Two plain bearings carry the slow output shaft of a stove auger's gear motor, one in each wall of an aluminium case. The ground steel journal is 11.95 mm in diameter and turns at 1 rpm, seconds at a time. Measured outward from the wall's inner face, the cast collars give 4.5 and 5 mm of seat; they are 22 and 23 mm across outside and can be bored to suit. A steel thrust ring, 18 mm across, runs 1.5 mm inside that face, and a recess in the neighbouring gear leaves 22.5 mm of diameter there. The more heavily loaded bearing takes 550 N at rated torque and 1,240 N in a jam. It is never oiled in service and sees 50 °C air. The yearly need is 120,000.

At 1 rpm the journal moves too slowly to build an oil film, and nobody will add oil. Porous sintered bronze carries its own, and pressing gives the flange without turning.

The bore is 12 mm, which leaves 0.05 mm of play. With the flange the bearing is 6 mm long, so the pressure is 550/(12 x 6) = 7.6 MPa, and 17 MPa in a jam. The body is 18.03 mm across for an 18 mm seat. That leaves 2 mm of aluminium in the smaller collar and 3 mm of bronze. The 0.03 mm of squeeze would close the bore and take up some of the play, so the bush is pressed in on a mandrel that keeps the bore at 12 mm.

A flange 1.5 mm thick gives the thrust ring its running face and stops the bush at the right depth. At 21.5 mm it backs the whole ring and still clears the gear's recess. The 4.5 mm body fits either wall, so one part serves both. A 0.3 mm chamfer leads it into its seat.

The model, in build123d:

```python
"""Output bush. Z = 0 is the flange's running face; Z runs outward, and the wall's inner face lies at Z = 1.5."""

from build123d import *

WALL = 2
COLLAR_H = 2.5
SHAFT_D = 12
TIGHT = 0.03
CHAMFER = 0.3
FLANGE, BUSH_D, BUSH_FLANGE_D, BUSH_L = 1.5, 18, 21.5, WALL + COLLAR_H
UP = (Align.CENTER, Align.CENTER, Align.MIN)
stock = 0
bore = SHAFT_D
d = BUSH_D
flange_d = BUSH_FLANGE_D
length = BUSH_L
stock = stock

with BuildPart() as bush:
    Cylinder((d + TIGHT) / 2 + stock, FLANGE + length, align=UP)
    chamfer(bush.edges().sort_by(Axis.Z)[-1], CHAMFER)
    with Locations((0, 0, -stock)):
        Cylinder(flange_d / 2, FLANGE + stock, align=UP)
    Hole(bore / 2 - stock)

result = bush.part
```
